This small gear passes a carry from one figure wheel to the next and locks the higher wheel in between. Datum: its axis and the fixed plate it stands on; the wheels' common axis is 4.95 mm away. It turns on a 1.45 mm axle. The higher wheel has 20 inner teeth, 7.1 to 8.1 mm from the wheel axis, ending at +0.65 mm; a quarter turn must move it 36°. The lower wheel has one lug, reaching in to 7.1 mm radius, from +0.9 to +1.5. Behind it runs a locking groove between 3.4 and 6.85 mm radius, with its floor at +2.1. In line with the lug, a 1 mm notch runs out to 7.45 mm radius through both the lug and the groove's outer wall, and a flat 2.55 mm from the wheel axis cuts back the inner wall, so that the gear can turn there. Wheel hubs and rims leave 3.15 mm round the gear's axis. The wheels are acetal, and no grease is allowed. We use four per counter, so 400,000 a year.

A 36° move of a 20-tooth ring is two teeth, so a quarter turn must be two teeth as well: eight in all. They are 0.7 mm wide with a 3.05 mm tip radius, which leaves 0.1 mm to hub and rim.

All eight reach 0.75 mm up, past the ring. Every other one goes on to 1.35 mm, where the lug can catch it. The four short ones would foul the lug, so they stop below it. Above them stand four lobes of 2.3 mm tip radius, up to 2 mm. Two at a time lie along each side of the groove and stop the gear from turning.

I mould it in nylon, which runs dry on acetal. The gate sits in a well 0.5 mm deep in the flat end, so its scar cannot scrape the plate. That leaves a thin wall of 0.15 mm beside the 1.5 mm bore at the well's mouth.

The model, in FreeCAD:

```python
"""Pinion. Eight teeth for the higher wheel, every other one long enough for the carry lug, and between those the four lobes."""

import FreeCAD as App
import Part
from FreeCAD import Vector

FINE_PLAY = 0.05
GAP = 0.1  # on each side of a piece that moves
SCAR_H = 0.5  # room for the scar of a pin gate
WHEEL_PITCH = 3.2
WHEEL_HUB_D = 3.6
RIM_R = 8.1
CARRY_W, LOCK_W, WEB_T = 0.6, 0.6, 0.8  # from the left face: carry lug, locking groove, web
PINION_R = (RIM_R - WHEEL_HUB_D / 2) / 2 - GAP
PINION_ROOT_R, TOOTH_W = 1.9, 0.7
LOBE_R, LOBE_ROOT_R, LOBE_W = 2.3, 1.4, 0.7  # four lobes on the pinion's end, which can't turn in the lower wheel's locking groove
AXLE_D = 1.5
RIVET_HEAD_H = 0.1
WELL_R, WELL_D, WELL_FLOOR_D = 1.35, 0.9, 0.7  # a well at the root of a long tooth keeps the gate's scar off the carrier
CARRIER_T = 0.15
CARRIER_Z = CARRY_W + LOCK_W + WEB_T + RIVET_HEAD_H + FINE_PLAY  # from the left face of the wheel that it lies in
HUB_END = CARRIER_Z + CARRIER_T - WHEEL_PITCH  # each hub reaches left to the next carrier
PINION_W = CARRY_W + LOCK_W - HUB_END - 2 * FINE_PLAY


def level(length, root, tip, width, angle):
    r = width / 2
    c = tip - r
    outline = [
        Part.LineSegment(Vector(-c, -r, 0), Vector(c, -r, 0)),
        Part.Arc(Vector(c, -r, 0), Vector(tip, 0, 0), Vector(c, r, 0)),
        Part.LineSegment(Vector(c, r, 0), Vector(-c, r, 0)),
        Part.Arc(Vector(-c, r, 0), Vector(-tip, 0, 0), Vector(-c, -r, 0)),
    ]
    wire = Part.Wire([edge.toShape() for edge in outline])
    slot = Part.Face(wire).extrude(Vector(0, 0, length))
    body = Part.makeCylinder(root, length)
    for turn in (angle, angle + 90):
        body = body.fuse(slot.rotated(Vector(0, 0, 0), Vector(0, 0, 1), turn))
    return body.removeSplitter()


long = PINION_W - LOCK_W - FINE_PLAY
well = Part.makeCone(WELL_D / 2, WELL_FLOOR_D / 2, SCAR_H, Vector(WELL_R, 0, 0))

pinion = (
    level(long - CARRY_W, PINION_ROOT_R, PINION_R, TOOTH_W, 45)
    .fuse(level(long, PINION_ROOT_R, PINION_R, TOOTH_W, 0))
    .fuse(level(PINION_W, LOBE_ROOT_R, LOBE_R, LOBE_W, 45))
    .cut(Part.makeCylinder(AXLE_D / 2, PINION_W))
    .cut(well)
    .removeSplitter()
)

result = pinion
Part.show(result)
```
